Rear end wall of a screw hopper, which also carries the hopper on a deck. x runs right from the rail's middle, y back from the hopper's middle, z up from the deck.
- Four 1.5 mm sheets end at its inner face, y = 50, and are joined to it for good. They span x = ±78 up to z = 168; their ends can still be shaped.
- Deck: M4 threads at y = 60, x = -68 and 31. The hopper is shifted up to 0.7 mm to line it up.
- A lift plate, x = -13.2 to -7.2, reaches out through the wall up to z = 47.5, and at the wall's inner face, with the fillet at its tongue's root, up to 48.2. It is fitted last, from below.
- The plate's guide, outside, covers x = -23.2 to 2.8. M3 screws: x = -18.7 and -1.7, z = 8 and 34. Side thrust with the lift jammed near its lowest point, from the crank's torque and the distance from its axis to the plate's pin: 1 N m / 32 mm = 31 N.
- A vibrating bar passes through at x = 11 to 23, z = 14 to 44, swinging 0.3 mm.
- 1,200 a year.

This wall locates the hopper's other sheets and stands on the deck, so I cut all openings in one laser pass from 1.5 mm stainless 304 and bend only its feet. It is welded to the sheets, then passivated; loose screws would wear off a coat.

Each sheet gets two tabs, and the wall has slots for them with 0.1 mm of play. The hopper thus holds its shape before welding, without a large fixture. Only the slots at x = ±78 are open at the wall's edge: clamp the sheets inward there until they are tacked.

Two feet turn outward by 14 mm, where a screwdriver reaches them from above. They keep to x = -78 to -30 and 24 to 38, clear of the guide. Their 5.5 mm holes let M4 screws shift by 0.75 mm.

The lift plate's slot is 7 mm wide, 0.5 mm clear on each side, and open at the bottom, because the plate comes in from below after welding. It ends at z = 49, 0.8 mm above the highest point that the plate reaches there. The vibrating bar has 2 mm all round, well over its swing.

The part in FreeCAD (millimetres):

```python
"""Hopper rear."""

import math
import FreeCAD as App
import Part
from FreeCAD import Vector

CLEAR = {1.6: 1.8, 2: 2.4, 2.5: 2.9, 3: 3.4, 4: 4.5}  # clearance holes
SHEET = 1.5
RAIL_TOP = 103.5  # above the deck
HOPPER_L = 100
HOPPER_X = 78
HOPPER_H = 168
WALL_IN, WALL_OUT = HOPPER_L / 2, HOPPER_L / 2 + SHEET
HOPPER_FEET, HOPPER_FOOT_W = [(-HOPPER_X, -30), (24, 38)], 14
TAB_W, TAB_PLAY, LINK_GUARD_Z = 10, 0.1, (1, 80)  # tabs locate each sheet in the end walls for welding
HOPPER_SCREWS = [(x, k * (WALL_OUT + 8.5)) for x in (-68, 31) for k in (-1, 1)]
RAIL_ROOM = 5.2
FLOOR_SLOPE, CHUTE_SLOPE, FLOOR_LOW, SKIRT_LOW = 25, 30, 53.5, 41
LIFT_T = 6
LIFT_PLAY = 0.5
LIFT_BACK = -RAIL_ROOM - SHEET - LIFT_PLAY
LIFT_FACE = LIFT_BACK - LIFT_T
GUIDE_X = LIFT_FACE + LIFT_T / 2
GUIDE_Z = (-50, 49)
GUIDE_SCREWS = [(GUIDE_X + x, z) for x in (-8.5, 8.5) for z in (8, 34)]
SOLE_T = 4
BUFFER_H = 10
MASS_LOW = SOLE_T + BUFFER_H
SPINE_X = (11, 23)
SPINE_Z = (MASS_LOW, MASS_LOW + 30)
SPINE_ROOM = 2
SET_HOLE = 5.5  # for M4: the hopper is shifted into line, then screwed tight from above
X = Vector(1, 0, 0)
Y = Vector(0, 1, 0)
Z = Vector(0, 0, 1)


def across(axis, at, u, v):
    """A point on the plane across an axis: (y, z) for x, (x, z) for y."""
    return Vector(at, u, v) if axis == "x" else Vector(u, at, v)


def block(xs, ys, zs):
    return Part.makeBox(xs[1] - xs[0], ys[1] - ys[0], zs[1] - zs[0], Vector(xs[0], ys[0], zs[0]))


def slab(axis, span, us, vs, corner):
    """A rectangle with round corners, along an axis."""
    return prism(axis, span, [(us[0], vs[0], corner), (us[1], vs[0], corner), (us[1], vs[1], corner), (us[0], vs[1], corner)])


def cornered(axis, at, corners):
    """Draws an outline of corners (u, v) or (u, v, radius)."""
    points = [across(axis, at, c[0], c[1]) for c in corners]
    ends, arcs = [], []
    for i, corner in enumerate(corners):
        point = points[i]
        if len(corner) == 2:
            ends.append((point, point))
            continue
        radius = corner[2]
        back = (points[i - 1] - point).normalize()
        ahead = (points[(i + 1) % len(points)] - point).normalize()
        half = back.getAngle(ahead) / 2
        start = point + back * (radius / math.tan(half))
        end = point + ahead * (radius / math.tan(half))
        middle = point + (back + ahead).normalize() * (radius / math.sin(half) - radius)
        ends.append((start, end))
        arcs.append((i, Part.Arc(start, middle, end).toShape()))
    arcs = dict(arcs)
    edges = []
    for i in range(len(corners)):
        if i in arcs:
            edges.append(arcs[i])
        edges.append(Part.LineSegment(ends[i][1], ends[(i + 1) % len(ends)][0]).toShape())
    return Part.Face(Part.Wire(edges))


def prism(axis, span, corners):
    """An outline of corners, along an axis."""
    return cornered(axis, span[0], corners).extrude({"x": X, "y": Y}[axis] * (span[1] - span[0]))


def rods(points, way, d, length):
    return [Part.makeCylinder(d / 2, length, Vector(*p), way) for p in points]


def about(middle, size):
    return middle - size / 2, middle + size / 2


def rise(run, angle):
    return run * math.tan(math.radians(angle))


CHUTE_LOW = (RAIL_ROOM + 0.7, RAIL_TOP - 0.3)
CHUTE_HIGH = CHUTE_LOW[1] + rise(HOPPER_X - CHUTE_LOW[0], CHUTE_SLOPE)
TROUGH_LIP = LIFT_FACE - LIFT_PLAY - SHEET
TABS = {  # a point of the sheet's face, its heading there with the metal to the left, and how far along the tab begins
    "Hopper trough": [((-HOPPER_X, HOPPER_H), -90, 8), ((TROUGH_LIP, FLOOR_LOW), -FLOOR_SLOPE, -15)],
    "Hopper chute": [(CHUTE_LOW, CHUTE_SLOPE, 14), ((HOPPER_X, HOPPER_H), 90, -16)],
    "Lift wall": [((-RAIL_ROOM, SKIRT_LOW), 90, along) for along in (14, 48)],
    "Link guard": [((-HOPPER_X, LINK_GUARD_Z[1]), -90, along) for along in (8, 55)],
}


def tabs(sheets, play=0):
    """The tabs of these sheets in the end wall; with play, their slots."""
    shapes = []
    for sheet in sheets:
        for at, heading, along in TABS[sheet]:
            c, s = math.cos(math.radians(heading)), math.sin(math.radians(heading))
            a, b = along - play, along + TAB_W + play
            low, high = -play, SHEET + play
            corners = [(at[0] + u * c - v * s, at[1] + u * s + v * c) for u, v in ((a, low), (b, low), (b, high), (a, high))]
            shapes.append(prism("y", (WALL_IN, WALL_OUT), corners))
    return shapes


leg = HOPPER_FEET[1][1]
wall = prism("y", (WALL_IN, WALL_OUT), [(-HOPPER_X, 4), (leg, 4), (leg, RAIL_TOP, 5), (HOPPER_X, CHUTE_HIGH - 9), (HOPPER_X, HOPPER_H), (-HOPPER_X, HOPPER_H)])
foot_end = WALL_OUT + HOPPER_FOOT_W
foot = [(WALL_IN, 8), (WALL_IN, 0, 2 * SHEET), (foot_end, 0), (foot_end, SHEET), (WALL_OUT, SHEET, SHEET), (WALL_OUT, 8)]
wall = wall.multiFuse([prism("x", span, foot) for span in HOPPER_FEET]).removeSplitter()

cuts = [
    block(about(GUIDE_X, LIFT_T + 2 * LIFT_PLAY), (WALL_IN, WALL_OUT), (0, GUIDE_Z[1])),
    slab("y", (WALL_IN, WALL_OUT), (SPINE_X[0] - SPINE_ROOM, SPINE_X[1] + SPINE_ROOM), (SPINE_Z[0] - SPINE_ROOM, SPINE_Z[1] + SPINE_ROOM), SPINE_ROOM),
]
cuts += tabs(TABS, TAB_PLAY)
cuts += rods([(x, y, 0) for x, y in HOPPER_SCREWS if y > 0], Z, SET_HOLE, SHEET)
cuts += rods([(x, WALL_IN, z) for x, z in GUIDE_SCREWS], Y, CLEAR[3], SHEET)
for shape in cuts:
    wall = wall.cut(shape)

result = wall.removeSplitter()
Part.show(result)
```
